Two M12 inductive switches with 4 mm range tell a cart's controller that a lifting carrier is nearly at either end of its stroke. This part holds both, between two vertical guide tubes whose facing sides are 110 mm apart. Take the carrier's top edge at its lowest as zero: the edge rises to 100 mm, and the switches must trip at 5 and 95 mm. A switch responds when the edge is 4 mm below its axis. The guide tubes start at -20 mm and run up past 260 mm. Welding may leave heights several millimetres out, and the trip points must still be right. There is no load beyond vibration; 40 a year.

Trip points at 5 and 95 mm, with the edge 4 mm below the axis, put the switches at 9 and 99 mm, 90 mm apart. Round holes would fix the welding error into the trip points, so each switch gets an upright slot, 12.5 mm wide, that lets it move 6 mm up or down. Its own two nuts clamp it.

The plate is 110 mm wide to fill the space between the tubes, and is welded to both. Its 130 mm height covers the slots' 114.5 mm with nearly 8 mm of steel beyond each end. It is laser-cut from 6 mm S235, thick enough to weld to heavy tube and stay flat under the nuts. The cut gives outline and slots in one go, with nothing to drill or fold.

The part in build123d (millimetres):

```python
"""Switch plate. Y points up; the origin is midway between the slots, 54 above the carrier's top edge at its lowest. SWITCH_ZS counts from the floor, 185 below that edge."""

from build123d import *

PLATE = 6
TYRE_Z = 165
LIFT_UP, LIFT_DOWN = 45, 55
GUIDE_Y = 100
SLEEVE = (90, 90, 8)
CARRIER_H = 150
SWITCH_EARLY = 5
SWITCH_PLATE_H = 130
SWITCH_SIDE, SWITCH_SET, SWITCH_HOLE = 4, 6, 12.5  # a switch sees the carrier's edge 4 beside its axis, and is set 6 up or down in its slot
SWITCH_ZS = [TYRE_Z + CARRIER_H / 2 + SWITCH_SIDE + lift for lift in (SWITCH_EARLY - LIFT_DOWN, LIFT_UP - SWITCH_EARLY)]

with BuildPart() as part:
    with BuildSketch():
        Rectangle(2 * GUIDE_Y - SLEEVE[0], SWITCH_PLATE_H)
        with GridLocations(0, SWITCH_ZS[1] - SWITCH_ZS[0], 1, 2):
            SlotCenterToCenter(2 * SWITCH_SET, SWITCH_HOLE, rotation=90, mode=Mode.SUBTRACT)
    extrude(amount=PLATE)

result = part.part
```
